- Holds the tilting spindle of a water nozzle and feeds it with water; it is itself carried by the end of a pipe.
- Distances run along the tilt axis from the spindle's inner end. The axis lies level; down is at 248°.
- Supply: a 41 × 1.5 mm stainless elbow, welded on at −19.
- Spindle: 41.7 mm nose with O-rings up to 10.6, then a 52 mm nut at 16–24.
- Two bearings 45 × 58 × 7, at 24–31 and 61–68, with a loose ring between their outer races; fitted by hand.
- A motor plate, 88 mm round, closes the end at 68 and retains the bearings. It has four M5 threads on a 75 mm circle from 39°, and an M8 sensor at radius 37.5, 174°.
- Jet push: 320 N across the axis at 166. Water at 12 bar pushes the spindle out with 1.7 kN.
- Spray and soot; 40 a year.

The jet's overhang loads the outer bearing with 320 × 138.5/37 = 1.2 kN, so both bearings sit in one continuous bore. That bore and the 42 mm seal bore are turned in one chucking from solid 90 mm bar of 304. The seat is 58.02 mm, so the bearings slide in by hand, to a shoulder 0.2 mm beyond the first.

Outside, the body follows the bores in steps of 50, 60 and 64 mm, which keeps about 3 mm of wall over the bearings and 4 mm at the seals. At the back it tapers to 41 × 1.5 mm for a butt weld. This thin end is the weakest section: 320 × 0.185 = 59 Nm on 1,770 mm³ gives 33 MPa. Water at 12 bar pulls on it with 1.4 kN over 186 mm², another 7 MPa: 41 MPa in all, a fifth of 304's yield strength.

An 88 × 5 mm flange meets the motor plate. Its four M5 screws share the water's thrust, 0.4 kN each, and an 8.5 mm hole lets the sensor through. A 54 mm chamber clears the nut, and a 2 mm weep hole drains it before leakage reaches the bearings.

The part in CadQuery (millimetres):

```python
"""Tilt housing."""

import cadquery as cq

PIPE_D = 41
PIPE_BORE = 38
SEAL_BORE = 42
PIPE_FALL = 16
MOTOR_RISE = 22
SWIVEL_BEARING = (45, 58, 7)
SWIVEL_SEAT, RACE_SHOULDER, END_FLOAT = SWIVEL_BEARING[1] + 0.02, 54, 0.2  # H7: the outer rings slide into the housing by hand
TILT_SPACER = 30
SEAT_FROM = 24
SEAL_END = 13.5
MOTOR_PLATE_AT = SEAT_FROM + 2 * SWIVEL_BEARING[2] + TILT_SPACER
TILT_INLET = 19
TILT_SENSOR_R = 37.5
TILT_FLANGE_D = 88
TILT_PCD = 75
CLEARANCE = {3: 3.4, 4: 4.5, 5: 5.5, 6: 6.6, 8: 9, 12: 13}

TILT_SENSOR_ANGLE = PIPE_FALL - MOTOR_RISE + 180
TILT_FLANGE_T = 5

flange = MOTOR_PLATE_AT - TILT_FLANGE_T
shoulder = SEAT_FROM - END_FLOAT

# The half section about Z: (radius, z)
profile = [
    (PIPE_BORE / 2, -TILT_INLET),
    (PIPE_D / 2, -TILT_INLET),
    (PIPE_D / 2, -11),
    (25, -5),
    (25, 8),
    (30, 10),
    (30, SEAT_FROM - 4),
    (32, SEAT_FROM - 2),
    (32, flange),
    (TILT_FLANGE_D / 2 - 0.5, flange),
    (TILT_FLANGE_D / 2, flange + 0.5),
    (TILT_FLANGE_D / 2, MOTOR_PLATE_AT - 0.5),
    (TILT_FLANGE_D / 2 - 0.5, MOTOR_PLATE_AT),
    # Bearing seat, room for the nut and lead-in of the seal bore, toward -Z.
    (SWIVEL_SEAT / 2 + 0.5, MOTOR_PLATE_AT),
    (SWIVEL_SEAT / 2, MOTOR_PLATE_AT - 0.5),
    (SWIVEL_SEAT / 2, shoulder),
    (RACE_SHOULDER / 2, shoulder),
    (RACE_SHOULDER / 2, SEAL_END),
    (SEAL_BORE / 2 + 1, SEAL_END),
    (SEAL_BORE / 2, SEAL_END - 1),
    (SEAL_BORE / 2, -1),
    (PIPE_BORE / 2, -1),
]
housing = cq.Workplane("XZ").polyline(profile).close().revolve(360, (0, 0), (0, 1))

# Screw holes and sensor hole in the flange
housing = (
    housing.faces(">Z").workplane(origin=(0, 0, 0))
    .polarArray(TILT_PCD / 2, PIPE_FALL - MOTOR_RISE + 45, 360, 4)
    .hole(CLEARANCE[5])
    .faces(">Z").workplane(origin=(0, 0, 0))
    .polarArray(TILT_SENSOR_R, TILT_SENSOR_ANGLE, 360, 1)
    .hole(8.5)
)

# Radial hole through the wall, just above the seal
radial_hole = (
    cq.Workplane("YZ", origin=(0, 0, SEAL_END + 1.5))
    .circle(1)
    .extrude(32)
    .rotate((0, 0, 0), (0, 0, 1), 250)
)

result = housing.cut(radial_hole)
```
